Six countersunk screws hold one link of a robot arm to the next. The arm works above open drinks, so the screw heads must be covered by something that wipes clean.

Datum: the end of the link's round neck.

- The neck is 86 mm across. The seat for the cover is 18 mm long from the datum.
- The screws are spaced evenly round the neck, 10 mm from the datum. Their heads are flush and 9 mm across.
- Past the datum, after a 1 mm gap, comes a barrel 90 mm across that turns against the neck. The cover must not touch its end face.
- It may stand up to 1 mm proud of a 90 mm diameter.
- A fitter takes it off without tools to reach the screws, and puts it back.
- Splashes of tea and syrup, daily wiping. 600 a year.

A stretched rubber ring needs no fastener of its own and leaves no crevice round a clip. EPDM stands water, syrup and cleaning agents, and compression moulding suits a plain ring in these numbers.

The ring is 18 mm wide and fills the seat, so it covers the screw heads with more than 3 mm to spare on either side. It ends level with the neck, and the 1 mm gap to the turning barrel stays open.

As moulded it is 90 mm outside and 84.3 mm inside, 2% less than the neck, and that tension holds it. On the neck it swells to about 91.6 mm, or 0.8 mm proud. To reach the screws, the fitter rolls it over the 90 mm barrel, which stretches it by only 7%.

The outside is moulded smooth, so that it wipes clean. A groove round its middle, even one only 0.4 mm deep, would serve no need of the brief, and syrup would stay in its sharp bottom when a cloth passes over it.

The part in build123d (millimetres):

```python
"""Joint band."""

from types import SimpleNamespace
from build123d import *

SEAM = 1  # gap between two links
JOINT_BAND = 18
JOINT_BAND_T = 2
LARGE = SimpleNamespace(name="Large", d=90, room=82, case_d=85, unit_l=37, case_pcd=77, case_screw=(3, 30), case_count=12,
                        out_d=66, out_pcd=48, spline_d=63, hub_screw=(4, 14), hub_count=8, hub_floor=7, hub_room=61, spigot=78, spigot_end=17,
                        ring_at=11, ring_count=6, stator_d=60, stack=15, overhang=4.5, gap_d=43, rotor_bore=33,
                        plate_pcd=70, brake_d=56)
SMALL = SimpleNamespace(name="Small", d=68, room=62, case_d=62, unit_l=26.5, case_pcd=56, case_screw=(2.5, 25), case_count=6,
                        out_d=46, out_pcd=36, spline_d=43, hub_screw=(3, 10), hub_count=6, hub_floor=5, hub_room=47, spigot=58, spigot_end=12,
                        ring_at=7, ring_count=4, stator_d=50, stack=8, overhang=4, gap_d=35, rotor_bore=26,
                        plate_pcd=55.4, brake_d=39)
CASE_THREAD = 7
BRAKE_L = 12
BRAKE_EAR = 2
STANDOFF_L = 20
WEB_BOSS = 6
PLATE_T = 4
PLATE_BOSS = 7
for size in (LARGE, SMALL):
    size.cap_seat = size.room + 1
    size.case_end = size.unit_l - SEAM
    size.case_seat = size.case_end + CASE_THREAD - size.case_screw[1]
    size.boss_end = size.case_end + WEB_BOSS
    size.stack_at = size.boss_end + 2
    size.web_end = size.stack_at - size.overhang - 1
    size.floor = size.stack_at + size.stack + size.overhang + 1
    size.brake_at = size.floor + PLATE_T
    size.rear_at = size.brake_at - PLATE_BOSS
    size.ring_z = size.brake_at + BRAKE_L + 1
    size.shaft_end = size.brake_at + BRAKE_L - 0.5
    size.board_at = size.brake_at + BRAKE_EAR + STANDOFF_L
BAND_STRETCH = 0.02


def outline(points):
    """A sketch through (u, v) corners; a third number rounds that corner."""
    with BuildSketch() as sketch:
        with BuildLine():
            Polyline(*[p[:2] for p in points], close=True)
        make_face()
        for corner in points:
            if len(corner) > 2 and corner[2]:
                fillet(sketch.vertices().sort_by_distance(corner[:2])[0], corner[2])
    return sketch.sketch


def oblong(u0, u1, v0, v1, radius=0):
    return [(u0, v0, radius), (u1, v0, radius), (u1, v1, radius), (u0, v1, radius)]


def ring(d, bore, z0, z1, mode=Mode.ADD):
    turned(oblong(bore / 2, d / 2, z0, z1), mode)


def turned(points, mode=Mode.ADD):
    """Revolves a profile of (radius, z) corners about z."""
    revolve(Plane.XZ * outline(points), Axis.Z, mode=mode)


with BuildPart() as band:
    ring(LARGE.d, (LARGE.d - 2 * JOINT_BAND_T) * (1 - BAND_STRETCH), 0, JOINT_BAND)  # smooth outside, so that it wipes clean

result = band.part
```
